On a dial gauge's small counter, this hand shows the whole millimetres against ten marks that run from 3.6 to 4.5 mm from its axis and are 0.24 mm wide. It fits a brass hub with a 1.47 mm shank behind a 2 mm shoulder, which lies 0.7 mm above the pale dial. The gauge's main pointer sweeps 2 mm above the dial, and the edge of a raised outer dial stands 4.9 mm from the hand's axis. The hand turns about once per stroke, stops with a jolt when the plunger is let go, and must be easy to read; 30,000 a year.

The hand should be light, dark and cheap, so it is stamped from 0.2 mm aluminium 5052 and painted black.

The tip reaches 4.2 mm from the axis. It overlaps the marks, leaves their outer 0.3 mm visible, and stays 0.7 mm inside the outer dial's edge. It narrows from 0.7 mm at the axis to 0.3 mm, close to the width of a mark and still wider than the strip is thick, so it can be stamped. A 3 mm tail with a small arrowhead partly balances it.

A 2.3 mm boss surrounds the 1.5 mm hole and leaves a 0.4 mm ring of metal for riveting to the hub. With the hand against the hub's shoulder, 0.5 mm stays free below it for the rivet's head.

The model, in CadQuery:

```python
"""Counter hand."""

import cadquery as cq

COUNTER_HAND = dict(tip=4.2, tail=3, boss=2.3, width=0.7, barb=0.85)
HAND_T = 0.2
HAND_TIP = 0.3
HAND_SEAT_D = 0.65
HAND_RIVET = dict(grip=HAND_T, shank=1.5, head=2.1, bore=HAND_SEAT_D, relief=1)


def hand(tip, tail, boss, width, barb):
    """A blade along +x, with an arrowhead on its tail."""
    half = [(tip, HAND_TIP / 2), (0, width / 2), (1.3 * barb - tail, width / 2), (0.8 * barb - tail, barb / 2), (-tail, HAND_TIP / 2)]
    blade = cq.Workplane("XY").polyline(half + [(x, -y) for x, y in reversed(half)]).close().extrude(HAND_T)
    disc = cq.Workplane("XY").circle(boss / 2).extrude(HAND_T)
    bore = cq.Workplane("XY").circle(HAND_RIVET["shank"] / 2).extrude(HAND_T)
    return blade.union(disc).cut(bore)


result = hand(**COUNTER_HAND)
```
